Flakes of old film fall in our evaporator, and its turbo pump sits right below a 63 mm port in the chamber floor. Design the standing part of a guard over that port. It must hold back what lies on the floor, put a wall between the port and two hot sources, and carry a flat sheet hat, 84 mm across and 0.9 mm thick, as a roof. The chamber's round wall liner stands 36.4 mm behind the port's centre, so the hat's rear is cut back to 35.5 mm, in an arc along the liner.

Measured from the port's centre, the sources stand 64 mm forward and 28 mm to either side. The guard sits in a 68 mm recess on a flat screen whose top is 2.4 mm below the floor. Stay below 70 mm above the floor, where a shutter sweeps.

The 70 l/s pump needs side openings of about the port's own area, 3,117 mm². The guard lifts out for cleaning and works in high vacuum. We need 12 a year.

Gas has to get in from the side while flakes and vapour stay out, so the baffle is a ring with two windows at its flanks. It is 67.6 mm outside and drops loosely into the 68 mm recess.

- The lowest 10 mm is closed all round. It stands 7.6 mm above the floor and holds back flakes lying there.
- A full-height wall covers 160° at the front. The sources lie only 24° either side of straight ahead, so the wall reaches 56° past each.
- Each window is 80° wide and 32 mm high. Together they open about 3,000 mm², close to the port's area. This is what sets the height of 42 mm.
- A 40° leg at the rear supports the hat opposite the wall. The seam runs down its middle, clear of the windows.

The ring is laser-cut from 0.91 mm 304 sheet, rolled and welded along that seam. The hat is welded on top, with its cut-back edge over the rear leg, and the two are electropolished together. The recess is round, so it is this edge, close to the liner, that keeps the wall turned to the sources, to within about 4°.

The model, in FreeCAD:

```python
"""Pump baffle. The origin is on the port's axis at the ring's foot, 2.4 mm below the chamber floor; the sources lie toward -Y."""

import FreeCAD as App
import Part
from FreeCAD import Vector

SCREEN_D = 67.6
BAFFLE_T = 0.91
BAFFLE_H = 42
BAFFLE_RIM = 10
BAFFLE_WALL, BAFFLE_LEG, BAFFLE_GAP = 160, 20, 0.4  # degrees


def sector(bore, outside, start, end, z0, z1):
    """Part of a tube about z, between two angles."""
    base, axis = Vector(0, 0, z0), Vector(0, 0, 1)
    piece = Part.makeCylinder(outside / 2, z1 - z0, base, axis, end - start)
    piece = piece.cut(Part.makeCylinder(bore / 2, z1 - z0, base, axis))
    return piece.rotated(Vector(0, 0, 0), axis, start)


def make_pump_baffle():  # its rim stops what lies on the floor, and its wall hides the port from both sources
    wall, start, end = (SCREEN_D - 2 * BAFFLE_T, SCREEN_D), 90 + BAFFLE_GAP / 2, 450 - BAFFLE_GAP / 2
    piece = sector(*wall, start, end, 0, BAFFLE_H)
    for window in ((start + BAFFLE_LEG, 270 - BAFFLE_WALL / 2), (270 + BAFFLE_WALL / 2, end - BAFFLE_LEG)):
        piece = piece.cut(sector(wall[0] - 1, wall[1] + 1, *window, BAFFLE_RIM, BAFFLE_H))
    return piece.removeSplitter()


result = make_pump_baffle()
Part.show(result)
```
